We need the side panel that closes a transfer cart between its rear right corner and the recess for its switch cabinet. Fork trucks will knock it. Take x forward from the cart's middle and heights from the floor.

- Top edge: meets the underside of a ledge at 680.
- Rear end: meets the corner panel at x = -3,855. Front end: a post whose front face is at x = -1,490.
- Its outer face may stand at most 1,300 mm from the cart's middle line; the posts behind end at 1,288.
- Floor clearance at least 50.
- A jack pad, 150 mm wide with its underside at 82, sits behind it at x = -3,350. The jack's toe is 130 wide and 70 high.
- The wheel unit turns about x = -2,950. Fitters must see the top of its 400 mm tyres and reach in with a filling hose: at least 500 × 230 mm.
- A tie slot, 70 wide and 112 high, is centred at x = -3,735 and 258 above the floor.

Volume: 12 a year.

A flat plate does all of this. I use 8 mm S235: thick enough for knocks, easy to weld and straighten, and within the 12 mm between posts and outline.

It is 2,365 mm long and runs from 60 to 680 mm above the floor. The wheel window is 570 × 265 mm with 25 mm corners, centred at x = -2,790. Its edges lie at about 195 and 460 mm, so the tyre's top is in view and a solid strip remains below.

At the jack pad a notch 155 mm wide cuts the lower edge back by 22 mm, up to the pad's underside. The toe then lifts on the pad and not on the skirt's edge alone. There is also a 70 × 112 mm slot near the rear end.

Everything is cut in one laser pass with no bends, since the corner panel makes the turn.

The part in CadQuery (millimetres):

```python
"""Right rear skirt, drawn lying flat: x is forward from the cart's middle, y is the height above the floor, and z runs outward from the inner face."""

from math import sqrt
import cadquery as cq

LENGTH, WIDTH, CORNER = 8000, 2600, 140
CLEARANCE = 60
LEDGE_Z = 680
SKIRT_INSET = 4
SKIRT_T = 8
SKIRT_H = LEDGE_Z - CLEARANCE
WINDOW_XS, WINDOW_Z, WINDOW_W, WINDOW_H, WINDOW_R = (3175, 1690, -2790), 327, 570, 265, 25
RECESS_REAR = -1490
JACK_XS, NOTCH_W, NOTCH_H = (2370, -125, -3350), 155, 22
TIE_SLOT_X, TIE_SLOT_Z, TIE_SLOT_W, TIE_SLOT_H = -3735, 258, 70, 112


def plan(inset):
    """The corners of one end of the body in plan, so far inside the outline."""
    x, y, cut = LENGTH / 2 - inset, WIDTH / 2 - inset, CORNER - inset * (2 - sqrt(2))
    return [(x - cut, -y), (x, cut - y), (x, y - cut), (x - cut, y)]


SKIRT_END = plan(SKIRT_INSET + SKIRT_T)[0][0]


def rounded_blocks(points, width, height, radius):
    """Blocks as thick as the skirt, with rounded corners, centred on the points."""
    return (
        cq.Workplane("XY")
        .pushPoints(points)
        .rect(width, height)
        .extrude(SKIRT_T)
        .edges("|Z")
        .fillet(radius)
    )


def side_skirt(start, end):
    """A length of skirt with the wheel windows and jacking notches that fall in it."""
    windows = [(x, WINDOW_Z) for x in WINDOW_XS if start < x < end]
    notches = [(x, CLEARANCE) for x in JACK_XS if start < x < end]
    panel = (
        cq.Workplane("XY")
        .moveTo(start, CLEARANCE)
        .rect(end - start, SKIRT_H, centered=False)
        .extrude(SKIRT_T)
        .cut(rounded_blocks(windows, WINDOW_W, WINDOW_H, WINDOW_R))
        .cut(rounded_blocks(notches, NOTCH_W, 2 * NOTCH_H, 5))
    )
    if start < TIE_SLOT_X:
        panel = panel.cut(rounded_blocks([(TIE_SLOT_X, TIE_SLOT_Z)], TIE_SLOT_W, TIE_SLOT_H, 15))
    return panel


result = side_skirt(-SKIRT_END, RECESS_REAR)
```
